Design the stationary ring of a self-aligning ball bearing. It sits in a spherical housing seat and carries the outer raceway. Datum: ring centre, z along the shaft.
- Seat: 84.99 mm sphere, z -10 to +10, to be a light press. The ring tilts 2° in it.
- The ring enters edgewise through slots 25 mm wide.
- Grease groove in the seat: 3 mm wide at z +6.5, with its feed 27° left of upright.
- Nine 12.7 mm balls on a 65 mm circle, 0.05 mm radial clearance. They are fed in with the inner ring, 57 mm over its shoulders, laid off centre.
- A seal disc each side: inner face at z ±8, rim 75.8 mm, to be spread to 76.6 and held.
- A 2.5 × 4 mm spring pin at z -6, level with the axis, standing out to radius 43.4.
- 3 kN for 900 million turns, 5 kN peaks.
- 20,000 a year.

Rolling contact for 900 million turns calls for 100Cr6, turned from tube, hardened and ground, with the raceway honed.

The outside is an 85 mm sphere cut to 20 mm wide, which fills the seat and still passes the 25 mm slots. The raceway radius is 6.6 mm, 0.52 of the ball, and 3.6 mm of steel remains behind it. The shoulders are bored to 73 mm. With the inner ring pushed aside, the gap opens to 73 - 57 = 16 mm, so the 12.7 mm balls go in.

Two 1.5 mm grease holes at z +6.5 start under the groove. They come out on the shoulder between the raceway's edge, at about 5.1, and the seal at 8, so no ball rolls over them. They are drilled before hardening.

Each end has a 76 mm mouth with a round groove of 76.6 behind it, which traps the seal's rim once it is spread. The pin's hole is blind and leaves about 2 mm of steel to the bore.

The part in OpenSCAD (millimetres):

```openscad
// Outer ring.

$fn = 96;

SPHERE_D = 85;
GREASE_Z = 6.5;
PORT_LEAN = 27;
OUTER_W = 20;
OUTER_EDGE = 0.4;
OUTER_BORE = 73;
PIN_D = 2.5;
PIN_L = 4;
PIN_Z = -6;
PIN_TIP_R = 43.4;
PIN_POINT = 0.3 * PIN_D;  // the drill's cone under the pin
BALL_D = 12.7;
BALL_CIRCLE = 65;
RACE_R = 6.6;
RADIAL_PLAY = 0.05;  // rings and balls are gauged and matched; the fits in the seat and on the shaft take up 0.03 of the play
OUTER_RACE = (BALL_CIRCLE + BALL_D) / 2 + RADIAL_PLAY / 4 - RACE_R;  // radius at which the raceway's arc has its centre
GREASE_HOLE = 1.5;
SEAL_Z = 8;
SEAL_MOUTH = 76;
SEAL_GROOVE_D = 76.6;  // the seal's rim is spread into it
CURL_R = 0.9;

SPHERE_STEPS = 12;  // facets across the spherical face


// Both lie under the grease groove, so that neither can open into a loading slot.
module grease_holes() {
    for (turn = [90, 270])
        rotate([0, 0, PORT_LEAN + turn])
            translate([SPHERE_D / 2, 0, GREASE_Z])
                rotate([0, -90, 0])
                    cylinder(d = GREASE_HOLE, h = BALL_D);
}

module pin_hole() {
    translate([PIN_TIP_R, 0, PIN_Z])
        rotate([0, -90, 0])
            rotate_extrude()
                polygon([[0, 0], [PIN_D / 2, 0], [PIN_D / 2, PIN_L], [0, PIN_L + PIN_POINT]]);
}

// Spherical outside, with its two edges chamfered
module blank() {
    r = SPHERE_D / 2;
    face_r = sqrt(r * r - OUTER_W * OUTER_W / 4) - OUTER_EDGE;
    lean = asin(OUTER_W / SPHERE_D) - OUTER_EDGE / r * 180 / PI;
    polygon(concat(
        [[OUTER_BORE / 2, -OUTER_W / 2], [face_r, -OUTER_W / 2]],
        [for (i = [0 : SPHERE_STEPS])
            let (a = lean * (2 * i / SPHERE_STEPS - 1))
            [r * cos(a), r * sin(a)]],
        [[face_r, OUTER_W / 2], [OUTER_BORE / 2, OUTER_W / 2]]
    ));
}

module section() {
    difference() {
        blank();
        translate([OUTER_RACE, 0])
            circle(RACE_R);
        for (side = [0, 1])
            mirror([0, side])
                translate([0, SEAL_Z + CURL_R]) {
                    hull()
                        for (x = [0, SEAL_GROOVE_D / 2 - CURL_R])
                            translate([x, 0])
                                circle(CURL_R, $fn = 32);
                    square([SEAL_MOUTH / 2, OUTER_W]);
                }
    }
}

difference() {
    rotate_extrude($fn = 180)
        section();
    grease_holes();
    pin_hole();
}
```
